- Side plate of the operator's console on a walk-behind machine. A pair carries the console's tray and the handlebar, and gives the crane its two rear lifting points.
- Datum: the tray's lower front edge. The tray is 414.5 mm long and 107 mm high, and its control panel's top lies 112 mm up.
- Handlebar: 22 mm tube, 368.5 mm aft and 70 mm up.
- Two 40 mm square frame tubes run across in front, behind a 1.5 mm panel. Their tops lie 20 mm and 360 mm below the datum.
- Lifting: 0.5 kN per cheek at rest, to be taken double. The hook is up to 25 mm thick and must stay clear of the panel.
- The operator lifts with 70 N per cheek at the bar.
- Outdoors; 120 a year.

One flat plate can join all of these points, so I cut it from 3 mm S235 by laser and weld it.

A leg runs down the front to the lower tube, because two fixings 340 mm apart hold the overhung console far better than one. At each tube a tongue, 26 × 22 mm, passes through the panel and lies on top of the tube, where it is welded. The tongues also locate the plate.

The lifting ear rises at the front edge, close to the tubes, so a lift hardly bends the console. Its 28 mm hole is centred 154 mm up, clear of the panel. Beside the hole 2 × 14 × 3 = 84 mm² remains, so 1 kN gives 12 MPa.

The handlebar passes through a 22.4 mm hole. The edge stands 4 mm above the panel and guards its rim.

CAD program (OpenSCAD, mm):

```openscad
// Console cheek. With a lifting eye; its origin is the tray's lower front edge.

$fn = 96;

TUBE = 40;
HALF = TUBE / 2;
MID_Z = 490;
TOP_Z = 830;
REAR_Y = 1090;
FRAME_REAR = REAR_Y + HALF;
REAR_PANEL_T = 1.5;
CHEEK_TONGUE_L = 26;
TONGUE_H = 22;
CHEEK_TONGUE_Z = [MID_Z + HALF, TOP_Z + HALF];
CONSOLE_CHEEK_T = 3;
CONSOLE_REAR = 1526;
CONSOLE_FLOOR = 870;
PANEL_Z = 982;
CONSOLE_FRONT = FRAME_REAR + REAR_PANEL_T;
EAR_R = 28;
EAR_Z = 1024;
EAR_HOLE = 28;
CONSOLE_L = CONSOLE_REAR - CONSOLE_FRONT;
BAR = [1480, 940];
BAR_D = 22;
eps = 0.01;

function xy(p) = [p[0], p[1]];
function unit(v) = v / norm(v);

// The arc of radius r that rounds corner q between its neighbours p and n.
function corner_arc(p, q, n, r) =
    let (
        u = unit(p - q),
        v = unit(n - q),
        half = acos(u * v) / 2,
        centre = q + unit(u + v) * r / sin(half),
        start = q + u * r / tan(half) - centre,
        from = atan2(start[1], start[0]),
        sweep = (180 - 2 * half) * sign(cross(v, u)),
        steps = ceil(abs(sweep) * $fn / 360)
    )
    [for (i = [0:steps]) centre + r * [cos(from + sweep * i / steps), sin(from + sweep * i / steps)]];

// Round holes, to be cut from a sketch.
module holes(points, d) {
    for (p = points) translate(p) circle(d = d);
}

// A polygon of corners [x, y] or [x, y, radius].
module rounded(points) {
    count = len(points);
    polygon([
        for (i = [0:count - 1])
            let (p = points[i])
            each len(p) > 2
                ? corner_arc(xy(points[(i + count - 1) % count]), xy(p), xy(points[(i + 1) % count]), p[2])
                : [p]
    ]);
}

// A plate's tongues, ahead of its front edge.
module tongues(front, length, heights, origin_z) {
    for (z = heights)
        translate([front - length, z - origin_z]) square([length + eps, TONGUE_H]);
}

length = CONSOLE_L + 6;
top = PANEL_Z - CONSOLE_FLOOR + 4;
ear = EAR_Z - CONSOLE_FLOOR;
low = MID_Z - HALF - CONSOLE_FLOOR;

linear_extrude(height = CONSOLE_CHEEK_T)
    difference() {
        union() {
            rounded([[0, low], [30, low, 10], [95, -6, 50], [length, -6, 10], [length, top, 10], [2 * EAR_R, top, 12],
                     [2 * EAR_R, ear + EAR_R, EAR_R - 1], [0, ear + EAR_R, EAR_R - 1]]);
            tongues(0, CHEEK_TONGUE_L, CHEEK_TONGUE_Z, CONSOLE_FLOOR);
        }
        holes([[EAR_R, ear]], EAR_HOLE);
        holes([[BAR[0] - CONSOLE_FRONT, BAR[1] - CONSOLE_FLOOR]], BAR_D + 0.4);
    }
```
